- Lower half of a guide on a robot's forearm that stores the slack of a gun-cable pack 64 mm thick.
- Datum: axis of the entry, in the flat seam between the halves; x forward, y left, mm.
- The pack enters at x 375, y 0, turns round behind, and leaves forward at x −122, y 238. It slides as the arm moves; bend radius at least 120 mm.
- The upper half meets the tray at the seam and has to open without tools.
- Underneath, 68 mm below the seam, lies a 6 mm steel plate with 5.5 mm holes at x 268 and −18, y ±26. It can be reached from below.
- Weld spatter, splashes and constant shaking.
- 1,500 a year.

The shape is a half tube that runs into a U-shaped room, with lugs, feet and screw bosses. Vacuum forming could draw the shell but not the bosses and barbs, and 1,500 a year can carry a mould. PA6 with 30% glass stays stiff when warm and stands a stray spark.

Walls are about 3 mm, and the feet are hollow too, so no thick lump sinks or warps. The entry tube is 114 mm wide inside and the return mouth 86 mm. The U is wide enough for a 64 mm pack to turn at about 130 mm, but when the slack is pulled out, the pack is drawn to the inner sides of both mouths. Its legs are 202 mm apart between centres there, and in an empty U it would bend to 101 mm or less instead of 120 mm. So a curved inner wall of 90 mm radius stands at the front of the U, centred on x −225, y 119, and holds the middle of the pack at 90 + 32 = 122 mm. Its ends turn in and meet the front wall clear of both mouths, so that the pack doesn't catch, and behind it the pack still has 180 mm to slide back. Whether the bend then stays above 120 mm when the slack is pulled out has to be tested. The upper half needs the same wall at the same place, and its designer is asked for it. Both mouths end in hollow beads, which stiffen their edges. Walls lean about 2° for release.

A 3 mm flange stiffens the seam and closes the bay inside the curved wall. Along it stand five lugs, 36 × 22 mm, with 0.6 mm barbs that hold spring clips, so the lid opens by hand.

Four bosses in the feet have tapered pilot holes, 15 mm deep, for thread-forming screws from below. No metal inserts are needed. Even flat tops only 1.3 mm over these holes would stand more than 1 mm into the entry tube, and the pack would rub on them. So the bosses are cut flush with the tube's inside, to a radius of 57 mm, which still leaves 1.3 mm over the pilot holes.

CAD program (build123d, mm):

```python
"""Guide tray."""

import math
from functools import cache
from build123d import *

WAYS = {"+X": (1, 0, 0), "-X": (-1, 0, 0), "+Y": (0, 1, 0), "-Y": (0, -1, 0), "+Z": (0, 0, 1), "-Z": (0, 0, -1)}
CENTRE = [(0, 0)]


def face(way, x=0, y=0, z=0):
    """The plane through a point that looks along an axis."""
    return Plane((x, y, z), WAYS["+Y" if "X" in way else "+X"], WAYS[way])


def polar(radius, angle):
    return radius * math.cos(math.radians(angle)), radius * math.sin(math.radians(angle))


GUIDE_R, GUIDE_WALL, GUIDE_MOUTH, GUIDE_KNEE, GUIDE_BEND, GUIDE_SPAN, GUIDE_HALF, GUIDE_RISE = 60, 3, 375, -150, -390, 238, 50, 68
GUIDE_FEET, GUIDE_PILOT = (268, -18), (3.7, -15)
GUIDE_SPOTS = [(x, y) for x in GUIDE_FEET for y in (-26, 26)]
GUIDE_TURN = (-225, 90)  # x and radius of the inner wall that keeps the pack's bend open
LUG_SIZE, LUG_BARB = (36, 22, 22), 0.6
BUCKLES = [(322, GUIDE_R, 0), (-90, GUIDE_R, 0), (-185, GUIDE_SPAN + GUIDE_HALF + 3, 0), (322, -GUIDE_R, 180), (-250, -GUIDE_R, 180)]


def spin(section, plane=Plane.XY, mode=Mode.ADD, smooth=()):
    """Revolves (radius, height) points about the plane's normal; smooth continues them as a spline."""
    with BuildSketch(Plane(plane.origin, plane.x_dir, -plane.y_dir)) as sketch:
        with BuildLine():
            if smooth:
                Polyline(smooth[-1], *section, smooth[0])
                Spline(*smooth)
            else:
                Polyline(*section, close=True)
        make_face()
    return revolve(sketch.sketch, Axis(plane.origin, plane.z_dir), mode=mode)


def disc(plane, d, height, bore=0, mode=Mode.ADD, spots=CENTRE):
    with BuildSketch(plane) as sketch:
        with Locations(*spots):
            Circle(d / 2)
            if bore:
                Circle(bore / 2, mode=Mode.SUBTRACT)
    return extrude(sketch.sketch, height, dir=plane.z_dir, mode=mode)


def block(plane, length, width, height, radius=0, mode=Mode.ADD, taper=0, spots=CENTRE):
    with BuildSketch(plane) as sketch:
        with Locations(*spots):
            RectangleRounded(length, width, radius) if radius else Rectangle(length, width)
    return extrude(sketch.sketch, height, taper=taper, mode=mode)


def guide_form(inset):
    """The upper half of the hose guide: tube, U-shaped housing and return mouth."""
    r, half, past = GUIDE_R - inset, GUIDE_HALF - inset, 5 * bool(inset)
    with BuildPart() as form:
        with BuildSketch() as plan:
            with Locations((GUIDE_BEND, GUIDE_SPAN / 2)):
                Circle(GUIDE_SPAN / 2 + half + 3)
                Rectangle(GUIDE_KNEE - inset - GUIDE_BEND, GUIDE_SPAN + 2 * half + 6, align=(Align.MIN, Align.CENTER))
        extrude(amount=half, taper=2)
        fillet([edge for edge in form.edges().group_by(Axis.Z)[-1] if edge.center().X < GUIDE_KNEE - 30], half - 8)
        spin([(0, GUIDE_BEND - 20 + inset), (r - 24, GUIDE_BEND - 18 + inset), (r, GUIDE_BEND + 50), (r, GUIDE_MOUTH + past - 2), (0, GUIDE_MOUTH + past - 2)], Plane((0, 0, 0), (0, 0, -1), (1, 0, 0)))
        disc(Plane((GUIDE_KNEE - 30, GUIDE_SPAN, 0), (0, 0, -1), (1, 0, 0)), 2 * half - 8, 56 + past)
        # The bay inside the curved wall, open to the front
        bay = GUIDE_TURN[1] - GUIDE_WALL + inset
        spin([(0, -60), (bay - 2, -60), (bay + 2, 60), (0, 60)], face("+Z", GUIDE_TURN[0], GUIDE_SPAN / 2), Mode.SUBTRACT)
        # Feet across the tube, the spine between them, lugs of the clips, beads of the two mouths
        block(face("+Z", z=36), 36 - 2 * inset, 78 - 2 * inset, GUIDE_RISE - 36 - inset, 5 - inset, taper=3, spots=[(x, 0) for x in GUIDE_FEET])
        block(face("+Z", 60, 0, 45), 420, 26 - 2 * inset, r + 1.5 - 45, 4, taper=3)
        block(Plane.XY, *(size - 2 * inset for size in LUG_SIZE[:2]), LUG_SIZE[2] - inset, 5 - inset, taper=2, spots=[spot[:2] for spot in BUCKLES])
        for x, y, mouth in ((GUIDE_MOUTH, 0, r), (GUIDE_KNEE + 28, GUIDE_SPAN, half - 4)):
            spin([(0, inset - 24), (mouth - 1, inset - 24), (mouth + 5, inset - 20), (mouth + 5, -4 - inset), (mouth - 1, -inset), (0, -inset)], Plane((x, y, 0), (0, 0, -1), (1, 0, 0)))
        block(Plane.XY, 2000, 2000, -100, mode=Mode.SUBTRACT)
    return form.part


@cache
def guide_outside():
    with BuildPart() as shell:
        add(guide_form(0))
        with BuildSketch():  # the lip of the seam
            with Locations((GUIDE_BEND, GUIDE_SPAN / 2 - 3.5)):
                Circle(GUIDE_SPAN / 2 + GUIDE_R + 4.5)
                Rectangle(GUIDE_KNEE + 6 - GUIDE_BEND, GUIDE_SPAN + 2 * GUIDE_R + 9, align=(Align.MIN, Align.CENTER))
            with Locations((GUIDE_KNEE, 0)):
                Rectangle(GUIDE_MOUTH - 26 - GUIDE_KNEE, 2 * GUIDE_R + 16, align=(Align.MIN, Align.CENTER))
        extrude(amount=3)
        block(face("+Z", z=LUG_SIZE[2]), 20, 2.6, LUG_BARB, taper=30, spots=[(x, y + polar(8.6, turn)[0]) for x, y, turn in BUCKLES])
    return shell.part


def make_guide_lid():
    with BuildPart() as lid:
        add(guide_outside())
        add(guide_form(GUIDE_WALL), mode=Mode.SUBTRACT)
    return lid.part


def guide_bosses(mode=Mode.ADD):
    with BuildPart() as bosses:
        for x, y in GUIDE_SPOTS:
            spin([(0, -1), (5.6, -1), (5.1, -21), (0, -21)], face("+Z", x, y, GUIDE_RISE))
        disc(face("+X", -100), 2 * (GUIDE_R - GUIDE_WALL), 500, mode=Mode.SUBTRACT)  # flush with the tube's inside
    add(bosses.part, mode=mode)


def guide_pilots(mode):
    d, depth = GUIDE_PILOT
    for x, y in GUIDE_SPOTS:
        spin([(0, 0), (d / 2 + 0.1, 0), (d / 2 - 0.15, depth), (0, depth)], face("+Z", x, y, GUIDE_RISE), mode)


with BuildPart() as tray:
    add(make_guide_lid())
    guide_bosses()
    guide_pilots(Mode.SUBTRACT)
    mirror(about=Plane.XY, mode=Mode.REPLACE)

result = tray.part
```
